A stair climber rolls across landings on small wheels carried by a rocking shaft. This arm joins one outer wheel to the end of that shaft. Datum: the shaft's axis.

- The shaft is 20 mm round with a 16 mm square milled on its end, cut to length to suit the arm. An M10 bolt with a 25 mm washer holds the arm on.
- The wheel's steel axle has a 14 mm spigot, welded into the arm 51 mm ahead of the datum and 4 mm below it. The wheel's middle is 30 mm outside the arm.
- Wheel load: 570 N upward.
- The frame's flat side lies 1 mm inside the arm, with a 32 mm opening round the shaft.
- The arm must come off its square in service without a puller.
- Wet floors; 600 a year.

The wheel stands outside the arm, so its load twists the arm as well as bending it. The torque on the square is 570 × 0.051 = 29 N m. I use 8 mm S355, cut by laser, which gives the square a long seat. The shaft's round leaves each flat 12 mm wide, and the shaft ends 0.3 mm short of the arm's face so that the washer clamps the arm: the peak pressure is about 3 × 29,000 / (12² × 7.7) = 78 MPa, far below the steel's yield point of 355 MPa.

The outline wraps two circles. The wheel end has a radius of 16 mm and leaves about 9 mm round the spigot's hole. The shaft end has a radius of 23 mm, because it also carries an M4 thread 17 mm below the axis, outside the washer. A long screw driven through this thread presses on the frame and draws the arm off its square; a short one plugs it in use.

The eye is a 16.2 mm square with its corners cut to the round of the shaft. The axle is welded in before the arm is powder-coated. The eye has only 0.1 mm of play on each side, which the powder would fill, so the eye is masked, and so are the M4 thread and the length of axle that the wheel runs on, with the thread in its end. A 25 mm circle round the eye is masked on both faces too, because a coat clamped under the washer or against the shaft's shoulder would creep and let the bolt slacken. Against the wet, the bare eye and circles are greased when the arm goes on, and the bare length of axle when the wheel goes on.

The model, in FreeCAD:

```python
"""Outer arm, drawn in the machine's side view: x runs back from the nose, y up from the floor, z through the plate. The datum, the shaft's axis, is at ROCKER."""

import math
import FreeCAD as App
import Part
from FreeCAD import Vector


def polar(centre, radius, angle):
    return centre + Vector(radius * math.cos(math.radians(angle)), radius * math.sin(math.radians(angle)), 0)


def bearing(a, b):
    return math.degrees(math.atan2(b.y - a.y, b.x - a.x))


def band(a, a_radius, b, b_radius):
    """A face bounded by a band drawn anticlockwise round two circles."""
    axis = bearing(a, b)
    lean = math.degrees(math.acos((a_radius - b_radius) / a.distanceToPoint(b)))
    b_start, b_middle, b_end = [polar(b, b_radius, axis + turn) for turn in (-lean, 0, lean)]
    a_start, a_middle, a_end = [polar(a, a_radius, axis + turn) for turn in (lean, 180, -lean)]
    return Part.Face(Part.Wire([
        Part.Arc(b_start, b_middle, b_end).toShape(),
        Part.LineSegment(b_end, a_start).toShape(),
        Part.Arc(a_start, a_middle, a_end).toShape(),
        Part.LineSegment(a_end, b_start).toShape(),
    ]))


HEAVY = 8
PIVOT_D = 20
FLOOR_D = 100
ROCKER = Vector(737, 54, 0)
OUTER_WHEEL = Vector(686, FLOOR_D / 2, 0)
ROCKER_SQUARE = 16
JACK_SCREW = polar(ROCKER, 17, -90)
STUB_SPIGOT = 14


def hole(diameter, place):
    return Part.makeCylinder(diameter / 2, HEAVY, place)


square = ROCKER_SQUARE + 0.2
eye = hole(PIVOT_D + 0.2, ROCKER).common(
    Part.makeBox(square, square, HEAVY, ROCKER - Vector(square / 2, square / 2, 0))
)

arm = band(ROCKER, 23, OUTER_WHEEL, 16).extrude(Vector(0, 0, HEAVY))
arm = arm.cut([eye, hole(STUB_SPIGOT + 0.2, OUTER_WHEEL), hole(4, JACK_SCREW)])

result = arm
Part.show(result)
```
